At each end of a torque tube that swings two lifting arms, a stub carries a lever pair, a bearing and an arm. Distances run outward from the tube's end face. The tube is bored to 52 mm, 27 deep. The levers, 10 mm thick, sit at 10 to 20 and 86 to 96 and bring in the torque. A bearing with a 55 mm bore sits at 102 to 133. The arm's hub, also bored 55, fills 133 to 202 and has keyways for two 16 x 10 x 56 keys. The torque reaches 2.7 kN m, from a jack's 20 kN on the levers' 135 mm, and half a roll, 2.45 kN, hangs at 243. A cable with a 22 mm plug, and after it a thin one with a 10 mm plug, must pass along the axis into the arm. 120 a year are needed.

Everything sits on one axis, so the stub is turned from S355, which also welds well to tube and levers.

A spigot 25 mm long centres it in the tube. Then comes a 65 mm body for the levers, which ends in a 5 mm shoulder for the bearing. Bearing and hub share the nominal 55 mm, tight for the first and sliding for the second.

A 25 mm bore lets the plugs through, the thick one first, and costs little strength: torsion in the 55 mm part is 2.7 kN m / 31,300 mm³ = 86 MPa away from the keyways. The keyways decide. Two keys never share the torque evenly and count as one and a half, so the harder pressed one takes 2,700 / (1.5 x 0.0275) = 65 kN. With both ends round it bears on 40 x 4.8 mm of the stub's flank, with 340 MPa, while S355 this thick yields at 325 MPa: with such keys the joint misses the peak torque. The keys must be square at the outer end, where the keyways run out. They then bear over 47 mm, with 290 MPa, and the stub stays as drawn.

The keyways run out at the end, so that the hub slides on over its keys. The bore's mouth flares over 7 mm to spare the cable.

Keyways are milled and seats ground after welding, on the whole shaft, so both arms stand in line.

CAD program (build123d, mm):

```python
"""Pivot stub. Hollow for the arm's cables; the keyways run out at the end. Keyways and seats of both stubs are finished in line on the welded shaft. Origin: the middle of the tube, whose end face lies at z = 315."""

from build123d import *

SEAT_PRESS = 0.02
SEAT_PLAY = 0.02
TUBE_HALF = 315
TUBE_SEAT_D = 52
TUBE_SEAT_PLAY = 0.05
STUB_D, STUB_SEAT, STUB_BORE, STUB_SPIGOT_L, STUB_END = 65, 55, 25, 25, 505
PIVOT_BEARING_X = 417
PIVOT_BEARING_W = 31
HUB_X = PIVOT_BEARING_X + PIVOT_BEARING_W
ARM_KEY = (16, 10, 56, 6)  # DIN 6885, two to a hub
HIGH = (Align.CENTER, Align.CENTER, Align.MAX)


def outline(*corners):
    """A flat shape from its corners; a third number rounds that corner."""
    with BuildSketch() as shape:
        Polygon(*[corner[:2] for corner in corners], align=None)
        for x, y, *radius in corners:
            if radius:
                fillet(shape.vertices().sort_by_distance((x, y, 0))[0], radius[0])
    return shape.sketch


def half_section(outside, bore=None, edge=0.5):
    """Half the section of a turned piece. outside and bore are steps of (diameter, from, to); edge is the chamfer on each outer corner."""
    bore = bore or [(0, outside[0][1], outside[-1][2])]
    points = [(d / 2, z) for d, *ends in outside for z in ends] + [(d / 2, z) for d, *ends in reversed(bore) for z in reversed(ends)]
    corners = []
    for before, point, after in zip(points[-1:] + points, points, points[1:] + points[:1]):
        a, b, c = Vector(before), Vector(point), Vector(after)
        if edge and b.X and (b - a).cross(c - b).Z > 0 and min((b - a).length, (c - b).length) > 2.2 * edge:
            corners += [tuple(b + (end - b).normalized() * edge)[:2] for end in (a, c)]
        else:
            corners.append(point)
    return Plane.XZ * outline(*corners)


STUB_START = TUBE_HALF - STUB_SPIGOT_L
STUB_STEPS = [
    (TUBE_SEAT_D - TUBE_SEAT_PLAY, STUB_START, TUBE_HALF), (STUB_D, TUBE_HALF, PIVOT_BEARING_X),
    (STUB_SEAT + SEAT_PRESS, PIVOT_BEARING_X, HUB_X), (STUB_SEAT - SEAT_PLAY, HUB_X, STUB_END)]
STUB_MOUTH = 7

width, _, length, depth = ARM_KEY
with BuildPart() as stub:
    revolve(half_section(STUB_STEPS, [(STUB_BORE, STUB_START, STUB_END)], 1), Axis.Z)
    with Locations((0, 0, STUB_END)):
        Cone(STUB_BORE / 2, STUB_BORE / 2 + STUB_MOUTH, STUB_MOUTH, align=HIGH, mode=Mode.SUBTRACT)
    for side in (-1, 1):
        with BuildSketch(Plane((side * STUB_SEAT / 2, 0, STUB_END), x_dir=(0, 0, 1), z_dir=(side, 0, 0))):
            SlotOverall(2 * length, width)
        extrude(amount=-depth, mode=Mode.SUBTRACT)

result = stub.part
```
